Operators work a breaker by turning this handle, and pull it out to lock it. It must show at a glance which way it points.

Sizes are from the door's face, toward the operator.

- It fits a steel spindle whose end stands 40 out. The spindle is 7.95 round with two flats, above and below. They are 5.65 apart at the end and widen evenly to 6.3 at 9 out. The last 3 mm are coned. The end has an M4 thread, 10 deep.
- The dial behind reaches 8 out and doesn't turn.
- Normal torque is up to 2 N·m. Abuse is 6 N·m against a stop.
- The pull to lock is about 30 N.
- A cable tie for a lock-out tag must pass round it behind the lever.
- Keep it within 85 mm of the axis and 120 mm of the door.
- Touched by bare hands; the spindle is earthed metal. Yearly need: 600.

A lever that hangs down from a round neck gives the hand both torque and a hold for pulling. At 50 mm from the axis, 2 N·m takes 40 N. The head runs up into a point, which shows the angle. Bakelite insulates the hand and is pressed along the axis in one mould.

The neck starts 9 mm from the door, 1 clear of the dial, and the lever's back begins at 39, which leaves 30 mm of neck for the tag's tie. The seat is 31 deep and tapers with the spindle's flats, so they bear along its whole length and not just at one end. Its wall is 2.9 mm at the mouth, the weakest place. The torque passes into the spindle along the seat, so little of it is left in the neck there. Even the whole 6 N·m would give no more than 6,000 × 7.3 / 3,870 = 11 MPa in torsion. The flats' wedging comes on top and needs a test.

An M4 screw pulls through 8 mm of solid material, its head sunk below the front. The lever is cored from behind to avoid a thick lump.

The part in build123d (millimetres):

```python
"""Grip. A pistol grip whose head runs up into a pointer."""

from math import acos, atan2, cos, degrees, hypot, radians, sin, tan
from build123d import *

DRAFT = 0.6
SLOPE = tan(radians(DRAFT))
SPINDLE = 8
SPINDLE_FLATS = 6.3
SPINDLE_NOSE = 40
GRIP_FOOT, GRIP_FRONT, GRIP_LENGTH, GRIP_NECK, GRIP_HEAD, GRIP_TIP = 9, 61, 58.5, (14.6, 15.6), 19.5, 12.5
GRIP_NEAR, GRIP_PARTING = (39, 47), 56  # the lever's back, at the axis and at the tip; its widest line
GRIP_CORNER, GRIP_EDGE, GRIP_BACK_EDGE, POINTER_ANGLE = 2.5, 2, 1, 95
GRIP_SEAT = SPINDLE_NOSE - GRIP_FOOT
GRIP_PLAY = 0.15
GRIP_SCREW_AT = SPINDLE_NOSE + 8
GRIP_SCREW_ROOM = 7.4
NOSE_FLATS = SPINDLE_FLATS - 2 * GRIP_SEAT * SLOPE  # the spindle's flats taper with the draft of the grip's seat and bear all along it
GRIP_CORE, GRIP_CORE_AT = (40, 5.5, 15), 31  # the lever is cored from behind
CLEAR = {3: 3.4, 4: 4.5, 5: 5.5, 6: 6.6, 8: 9, 12: 13.5}
ON = (Align.CENTER, Align.CENTER, Align.MIN)


def polar(radius, angle):
    return radius * cos(radians(angle)), radius * sin(radians(angle))


def flatted(diameter, flats):
    """A circle with two flats, above and below."""
    with BuildSketch() as shape:
        Circle(diameter / 2)
        Rectangle(2 * diameter, flats, mode=Mode.INTERSECT)
    return shape.sketch


def teardrop(head, tip, length):
    """A lever seen from the front: a round head about the origin, and flanks that run down from it to the tip."""
    u, v = polar(head / 2, degrees(acos(head / 2 / hypot(tip / 2, length)) - atan2(length, tip / 2)))
    with BuildSketch() as shape:
        with BuildLine():
            ThreePointArc((u, v), (0, head / 2), (-u, v))
            Polyline((-u, v), (-tip / 2, -length), (tip / 2, -length), (u, v))
        make_face()
    return shape.sketch


def outline(*points, plane=Plane.XY):
    with BuildSketch(plane) as shape:
        with BuildLine():
            Polyline(*points, close=True)
        make_face()
    return shape.sketch


def flared(d, length):
    """The room of a core pin along +z, which widens from d."""
    with BuildPart() as room:
        Cone(d / 2, d / 2 + length * SLOPE, length, align=ON)
    return room.part


parting, head = Plane.XY.offset(GRIP_PARTING), GRIP_HEAD / 2
u, v = polar(head, POINTER_ANGLE / 2)
with BuildPart() as grip:
    with BuildSketch(parting) as lever:
        add(teardrop(GRIP_HEAD, GRIP_TIP, GRIP_LENGTH))
        add(outline((0, 0), (u, v), (0, head / sin(radians(POINTER_ANGLE / 2))), (-u, v)))
        tip, *_, pointer = lever.vertices().group_by(Axis.Y)
        fillet(tip + pointer, GRIP_CORNER)
    extrude(amount=GRIP_PARTING - GRIP_NEAR[0] + GRIP_CORNER, taper=1.5)
    mirror(about=parting, mode=Mode.REPLACE)
    extrude(lever.sketch, GRIP_FRONT - GRIP_PARTING, taper=3)
    split(bisect_by=Plane((0, 0, GRIP_NEAR[0]), z_dir=(0, GRIP_NEAR[1] - GRIP_NEAR[0], GRIP_LENGTH)))
    fillet(grip.faces().sort_by(Axis.Z)[0].edges(), GRIP_BACK_EDGE)
    fillet(grip.faces().sort_by(Axis.Z)[-1].edges(), GRIP_EDGE)
    with Locations((0, 0, GRIP_FOOT)):
        Cone(GRIP_NECK[0] / 2, GRIP_NECK[1] / 2, GRIP_NEAR[1] - GRIP_FOOT, align=ON)
    with BuildSketch(Plane.XY.offset(GRIP_NEAR[0])):
        with Locations((0, -GRIP_CORE_AT)):
            SlotOverall(*GRIP_CORE[:2], rotation=90)
    extrude(amount=GRIP_CORE[2], taper=2, mode=Mode.SUBTRACT)
    extrude(Plane.XY.offset(SPINDLE_NOSE) * flatted(SPINDLE + GRIP_PLAY, NOSE_FLATS + GRIP_PLAY), -GRIP_SEAT, taper=-DRAFT, mode=Mode.SUBTRACT)
    with Locations((0, 0, GRIP_SCREW_AT)):
        add(flared(GRIP_SCREW_ROOM, GRIP_FRONT - GRIP_SCREW_AT), mode=Mode.SUBTRACT)
        add(flared(CLEAR[4], GRIP_SCREW_AT - SPINDLE_NOSE), rotation=(180, 0, 0), mode=Mode.SUBTRACT)

result = grip.part
```
